The thigh of a hand-posed toy robot is a hollow shell in two halves. This inner half of the left thigh carries the hip joint. Datum: hip axis; x back, y up, z inward from the thigh's seam (mm).

- Pelvis: a split wall from z 12 to 16 with a 10.2 bore. Its inner 2 mm is a 12.3 gland for an O-ring 9.5 x 1.5. Inside, a rib in front and one behind start 7.7 from the axis, with their tops level with it. They must stop the hip 45° each way.
- Outer half: a 4.2 boss at (-1, -10.5) reaches z 2, for a 2 x 6 tapping screw from the inside; a 1.8 pin, 2.5 long, at (-9, -22).
- Knee: a 6.4 post along z at (2, -30.7), with an O-ring 6 x 1.5 centred on the seam. The shin's disc, 14 across, starts at z 7.2. The knee bends back by 45°; round the post, the shin is open to a radius of 12.4, and of 14.8 in front, up to z 7.2.
- A sideways pull of 67 N acts on the sole, 88.5 below the hip.

Make 100,000 a year.

The pull on the sole makes 5.9 N m at the hip. A 10 mm peg with a 4 mm bore, bent alone, would see 62 MPa, and ABS yields near 45. So the thigh has a flat that lies 0.2 mm from the pelvis, and the peg has a full 15 mm flange behind the wall. The flat pushes and the flange pulls, with 470 N over about 12.6 mm: 470 / 66 + 470 x 6.3 / 96 = 38 MPa in the peg.

On top of the flange, a lug of 90° reaches 10.5 mm from the axis. Its flanks meet the pelvis's ribs after 45° each way. The flange's cone lets the O-ring roll on.

The shell is moulded in ABS, 1.3 mm thick. The flange is an undercut, so two slides form the peg, and the flat is coned slightly to release them. A cross of ribs under the peg leads its load to the walls and the screw's post.

At the knee, a tongue 7 mm high forms half of the eye and half of the ring's gland.

CAD program (CadQuery, mm):

```python
"""Left thigh inner. It is drawn with z inward, as in the brief, and mirrored at the end: in the result, inward is -z."""

import math
import cadquery as cq

WALL = 1.5  # face, flanges, floors and bearing walls
SHELL = 1.3  # wall of the body and limb shells
RIB = 1.2
DRAFT = 1  # degrees on faces along the pull
CORE_DRAFT = 0.6  # degrees on bosses and ribs
SKIN_DRAFT = 1.5  # degrees at the rim of a sculpted shell
SKIRT = 0.5  # bodies run this far past the parting
TALL = 26  # higher than any shell
PLAY = 0.2  # running clearance
GLAND_DEPTH = 1.15
GLAND_W = 2
HIP_PEG_D, HIP_BORE_D, HIP_SEAT_L = 10, 4, 4
HIP_FLANGE_D = 15
HIP_FLANGE_T = 3.8
HIP_FLANGE_RIM = 2.2
HIP_LUG_R = 10.5
CLEAR_D = 2.2
BOSS_D, TUBE_D, WELL_D, SOCKET_DEPTH = 4.2, 6.4, 4.4, 0.8
PIN_D = 1.8  # locating pins
LEG_X = 28.3
KNEE_BACK, THIGH_L = 2, 30.7
HIP_RANGE = 45
KNEE_RANGE = 45
HIP_FACE_X = 16.3
# y, x from and to, height, fullness
THIGH_ROWS = ((-THIGH_L, -15.8, 6, 16.7, 2.9), (-28.6, -16.7, 7.8, 17.6, 2.9), (-22, -15.8, 10, 17.6, 2.9), (-14, -14.3, 10.9, 17.5, 2.8), (-6, -12.3, 10.8, 17, 2.7),
              (0, -10.4, 9.9, 16.2, 2.7), (4, -8, 7.7, 14.8, 2.6), (6.4, -5.2, 5, 12, 2.5), (7.5, -2.8, 2.6, 8.5, 2.3), (7.9, -1.1, 0.9, 3, 2))
THIGH_FLAT, THIGH_FLAT_L = LEG_X - HIP_FACE_X - PLAY, 13.5
HIP_FLANGE_Z = THIGH_FLAT + HIP_SEAT_L + 2 * PLAY
THIGH_SCREW = (-1, -10.5, -2)
THIGH_PIN, THIGH_RIB_Y, THIGH_RIB_Z = (-9, -22), -3.8, 4
KNUCKLE_R, TONGUE_R, TONGUE_SECTOR_R, TONGUE_H = 7, 6.4, 14, 7
SPUR_R, SPUR_TOP = 12, (1.2, 2)  # the tongue's spur behind the knee; its top over the axis, at the eye and at the tip


def slope(degrees):
    return math.tan(math.radians(degrees))


def bisect(values, limit):
    """How many of the rising values lie at or under the limit."""
    return sum(value <= limit for value in values)


def section(y, x0, x1, high, n, lean, shear, skirt):
    """A superelliptic arch from rim to rim, which runs on under the parting. shear drafts an end face."""
    half = (x1 - x0) / 2
    lean = min(lean, 0.5 * half / high)
    fine = [(half + lean * skirt, -skirt)]
    for k in range(201):
        c, s = math.cos(k * math.pi / 200), math.sin(k * math.pi / 200)
        c, z = math.copysign(abs(c) ** (2 / n), c), high * abs(s) ** (2 / n)
        fine.append(((half - lean * z) * c, z))
    fine.append((-half - lean * skirt, -skirt))
    run = [0]
    for p, q in zip(fine, fine[1:]):
        run.append(run[-1] + math.dist(p, q))
    points = []
    for k in range(17):
        i = min(bisect(run, run[-1] * k / 16), len(run) - 1)
        t = (run[-1] * k / 16 - run[i - 1]) / (run[i] - run[i - 1])
        u, z = (p + (q - p) * t for p, q in zip(fine[i - 1], fine[i]))
        points.append(cq.Vector((x0 + x1) / 2 + u, y + z * shear, z))
    ways = [cq.Vector(-lean, way * shear, way).normalized() * (run[-1] / 16) for way in (1, -1)]
    arch = cq.Edge.makeSpline(points, tangents=ways, parameters=list(range(17)), scale=False)
    return cq.Wire.assembleEdges([arch, cq.Edge.makeLine(points[-1], points[0])])


def even(rows, step):
    """Rows at even steps, on curves through the given ones that never overshoot them."""
    steps = [math.hypot(b[0] - a[0], max(abs(v - u) for u, v in zip(a[1:4], b[1:4]))) for a, b in zip(rows, rows[1:])]
    rates = [[(v - u) / h for u, v in zip(a, b)] for a, b, h in zip(rows, rows[1:], steps)]
    slopes = [rates[0], *([2 * p * q / (p + q) if p * q > 0 else 0 for p, q in zip(a, b)] for a, b in zip(rates, rates[1:])), rates[-1]]
    out, count = [], max(round(sum(steps) / step), 8)
    for i in range(count + 1):
        s, k = i * sum(steps) / count, 0
        while k < len(steps) - 1 and s > steps[k]:
            s, k = s - steps[k], k + 1
        t, h = s / steps[k], steps[k]
        out.append(tuple((1 + 2 * t) * (1 - t) ** 2 * a + t * (1 - t) ** 2 * h * p + t * t * (3 - 2 * t) * b + t * t * (t - 1) * h * q for a, b, p, q in zip(rows[k], rows[k + 1], slopes[k], slopes[k + 1])))
    return out


def inset(rows, wall):
    """The rows of the surface that lies `wall` inside: a ball rolled along both rims and the crown."""
    fine = even(rows, 0.3)
    ys = [r[0] for r in fine]
    y0, y1 = ys[0] + wall, ys[-1] - wall

    def at(y):
        i = min(max(bisect(ys, y), 1), len(ys) - 1)
        t = min(max((y - ys[i - 1]) / (ys[i] - ys[i - 1]), 0), 1)
        return [p + (q - p) * t for p, q in zip(fine[i - 1], fine[i])]

    out = []
    for k in range(61):
        y = y0 + (y1 - y0) * (1 - math.cos(k * math.pi / 60)) / 2
        ball = [(y + wall * math.sin(math.radians(a)), wall * math.cos(math.radians(a))) for a in range(-90, 91, 3)]
        near = [(at(v), d) for v, d in ball if ys[0] - 1e-6 <= v <= ys[-1] + 1e-6]
        row = (y, max(r[1] + d for r, d in near), min(r[2] - d for r, d in near), min(r[3] - d for r, d in near), at(y)[4])
        if row[2] - row[1] > 2 and row[3] > 1:
            out.append(row)
    return out


def lofted(rows, skirt):
    """A solid through the rows' arches, with draft on its rim and on both ends."""
    wires = []
    for k, row in enumerate(rows):
        (ya, a0, a1, *_), (yb, b0, b1, *_) = rows[max(k - 1, 0)], rows[min(k + 1, len(rows) - 1)]
        ahead = math.dist(((a0 + a1) / 2, ya), ((b0 + b1) / 2, yb))
        steep = min(max(math.dist((a0, ya), (b0, yb)), math.dist((a1, ya), (b1, yb)), ahead) / ahead, 4)
        wires.append(section(*row, slope(SKIN_DRAFT) * steep, slope(DRAFT) * (1 - 2 * k / (len(rows) - 1)), skirt))
    return cq.Workplane(obj=cq.Solid.makeLoft(wires))


def body(rows, wall=0):
    """One half of a sculpted body; with `wall`, the room inside it."""
    rows = even(inset(rows, wall) if wall else rows, 2.2)
    return lofted(rows, 2 * SKIRT).cut(parting(-SKIRT))


def grown(points, by):
    """A polygon with every side moved outward."""
    way = math.copysign(1, sum(p[0] * q[1] - q[0] * p[1] for p, q in zip(points, (*points[1:], points[0]))))
    out = []
    for before, p, after in zip((points[-1], *points), points, (*points[1:], points[0])):
        u = (cq.Vector(*p) - cq.Vector(*before)).normalized()
        v = (cq.Vector(*after) - cq.Vector(*p)).normalized()
        move = way * by / (1 + u.dot(v))
        out.append((p[0] + (u.y + v.y) * move, p[1] - (u.x + v.x) * move))
    return tuple(out)


def box(x0, x1, y0, y1):
    return ((x0, y0), (x1, y0), (x1, y1), (x0, y1))


def prism(points, z0, z1, draft=DRAFT):
    """A polygon drawn from z0 to z1 that narrows by `draft` on the way (widens, if negative)."""
    return (
        cq.Workplane("XY", origin=(0, 0, z0))
        .polyline(points).close()
        .workplane(offset=z1 - z0)
        .polyline(grown(points, -(z1 - z0) * slope(draft))).close()
        .loft(ruled=True)
    )


def cone(x, y, d, z0, z1, draft):
    """A round post of diameter d at z0 that narrows by `draft` toward z1 (widens, if negative)."""
    return cq.Workplane(obj=cq.Solid.makeCone(d / 2, d / 2 - (z1 - z0) * slope(draft), z1 - z0, cq.Vector(x, y, z0), cq.Vector(0, 0, 1)))


def turned(x, y, *profile):
    """A body of revolution about an upright axis from (z, diameter) corners."""
    corners = [(0, profile[0][0]), *((d / 2, z) for z, d in profile), (0, profile[-1][0])]
    return cq.Workplane("XZ", origin=(x, y, 0)).polyline(corners).close().revolve(360, (0, 0, 0), (0, 1, 0))


def parting(z=0):
    """All that lies on the other half's side of the parting plane."""
    return cq.Workplane("XY", origin=(0, 15, z - 30)).box(140, 170, 30, centered=(True, True, False))


def tube(x, y, end):
    """The post that meets the other half's boss."""
    return cone(x, y, TUBE_D, -end - SOCKET_DEPTH, TALL, -CORE_DRAFT)


def socket(x, y, end):
    """The tube takes its boss in a socket with a lead-in, which locates the halves."""
    return turned(x, y, (-end, BOSS_D + PLAY), (-end - SOCKET_DEPTH + 0.3, BOSS_D + PLAY), (-end - SOCKET_DEPTH - 0.1, BOSS_D + PLAY + 0.4))


def well(x, y, end):
    """Counterbore down the tube, for the screw's head."""
    return turned(x, y, (-end - 0.1, CLEAR_D), (-end + WALL, CLEAR_D), (-end + WALL, WELL_D), (-end + TALL + 10, WELL_D + 2 * (TALL + 10 - WALL) * slope(CORE_DRAFT)))


def pin_boss(x, y):
    """A boss whose hole has a lead-in and is cored down to the wall."""
    hole_d, deep = PIN_D + PLAY + 0.05, TALL + 1
    hole = turned(x, y, (-0.2, hole_d + 0.9), (0.3, hole_d), (deep, hole_d - 2 * deep * slope(CORE_DRAFT)))
    return cone(x, y, BOSS_D, 0, TALL, -CORE_DRAFT).cut(hole)


KNEE = (KNEE_BACK, -THIGH_L)  # on the thigh


def tongue(by, z0, z1):
    """The thigh's tongue: an eye, and a sector that closes the knee's gap in front."""
    half = TONGUE_R - 0.5 + by
    return (
        prism(box(-TALL, 0, -half, half), z0, z1)
        .intersect(cone(0, 0, 2 * (TONGUE_SECTOR_R + by), z0, z1, DRAFT))
        .union(cone(0, 0, 2 * (TONGUE_R + by), z0, z1, DRAFT))
        .translate((*KNEE, 0))
    )


def spur(by, z1):
    """The sector behind the knee, which dips into the shin."""
    wedge = ((0, 0), (SPUR_R * slope(KNEE_RANGE), -SPUR_R), (SPUR_R + 2, -SPUR_R), (SPUR_R + 2, SPUR_TOP[1]), (TONGUE_R - 3, SPUR_TOP[0]))
    return (
        prism(grown(wedge, by), -SKIRT, z1)
        .intersect(cone(0, 0, 2 * (SPUR_R + by), -SKIRT, z1, DRAFT))
        .translate((*KNEE, 0))
    )


def under_flange(r):
    """The height of the hip flange's underside, which is coned for the slides."""
    return HIP_FLANGE_Z + (r - HIP_PEG_D / 2) * slope(DRAFT)


def hip_peg():
    """The hollow peg, its flange, whose cone leads the O-ring on, and the lug that ends the hip's travel."""
    under, end = HIP_FLANGE_Z, HIP_FLANGE_Z + HIP_FLANGE_T
    root = ((THIGH_FLAT - 1, HIP_PEG_D + 0.4), (THIGH_FLAT, HIP_PEG_D + 0.4), (THIGH_FLAT + PLAY, HIP_PEG_D), (under, HIP_PEG_D))
    rim, tip = under_flange(HIP_FLANGE_D / 2), under_flange(HIP_LUG_R)
    flank = 2 * HIP_LUG_R / slope(HIP_RANGE)
    return (
        turned(0, 0, (under, HIP_PEG_D), (tip, 2 * HIP_LUG_R), (end - 0.5, 2 * HIP_LUG_R - 0.1), (end, 2 * HIP_LUG_R - 1.1))
        .intersect(prism(((0, 0), (flank, 2 * HIP_LUG_R), (-flank, 2 * HIP_LUG_R)), under - 0.5, end + 1, CORE_DRAFT))
        .union(turned(0, 0, *root, (rim, HIP_FLANGE_D), (under + HIP_FLANGE_RIM, HIP_FLANGE_D - 0.1), (end, HIP_PEG_D + 1)))
        .cut(turned(0, 0, (THIGH_FLAT, HIP_BORE_D - 0.1), (under, HIP_BORE_D), (end + 0.5, HIP_PEG_D - 1.4)))
    )


def hip_clearance(by=0):
    """The flat that lies against the pelvis, coned a little for the slides that form the peg, and the step under it."""
    z = THIGH_FLAT - by
    profile = [(TALL, z - 0.4), (0.4 - THIGH_FLAT_L - 0.4 * by, z - 0.4), (-THIGH_FLAT_L - 0.4 * by - 9 * slope(43), z + 9), (TALL, z + 9)]
    step = cq.Workplane("YZ", origin=(-TALL, 0, 0)).polyline(profile).close().extrude(2 * TALL)
    return step.cut(turned(0, 0, (z - 0.5, HIP_PEG_D + 1 / slope(DRAFT)), (z, HIP_PEG_D)))


def hip_ribs():
    """A cross under the peg, which leads its load to the walls and the screw's post."""
    x, y, _ = THIGH_SCREW
    return [prism(points, THIGH_RIB_Z, TALL, -CORE_DRAFT) for points in (box(-TALL, TALL, THIGH_RIB_Y - RIB / 2, THIGH_RIB_Y + RIB / 2), box(x - RIB / 2, x + RIB / 2, y + WELL_D / 2 + 0.5, TALL))]


def thigh_skin():
    return (
        body(THIGH_ROWS)
        .cut(hip_clearance())
        .union(hip_peg())
        .cut(cone(*KNEE, 2 * (KNUCKLE_R + PLAY), TONGUE_H, TALL, -CORE_DRAFT))
        .union(tongue(0, -SKIRT, TONGUE_H))
        .union(spur(0, TONGUE_H - PLAY))
        .cut(cone(*KNEE, TUBE_D + 2 * PLAY, -1, TALL, -CORE_DRAFT))
        .cut(well(*THIGH_SCREW))
    )


def thigh_room():
    """The inside of a thigh half."""
    room = (
        body(THIGH_ROWS, SHELL)
        .cut(hip_clearance(WALL))
        .cut(cone(*KNEE, 2 * (KNUCKLE_R + PLAY + WALL), TONGUE_H - WALL, TALL, -CORE_DRAFT))
        .union(tongue(-WALL, -SKIRT, TONGUE_H - WALL))
        .union(spur(-WALL, TONGUE_H - WALL))
        .cut(cone(*KNEE, 2 * TONGUE_R - 1.4, -1, TALL, -CORE_DRAFT))
    )
    # half of the knee ring's gland
    gland = cq.Workplane("XY", origin=(*KNEE, -1)).circle(TUBE_D / 2 + GLAND_DEPTH).extrude(1 + GLAND_W / 2)
    room = room.union(gland).union(parting())
    for post in (tube(*THIGH_SCREW), pin_boss(*THIGH_PIN), *hip_ribs()):
        room = room.cut(post)
    return room.union(socket(*THIGH_SCREW))


result = thigh_skin().cut(thigh_room()).mirror("XY")
```
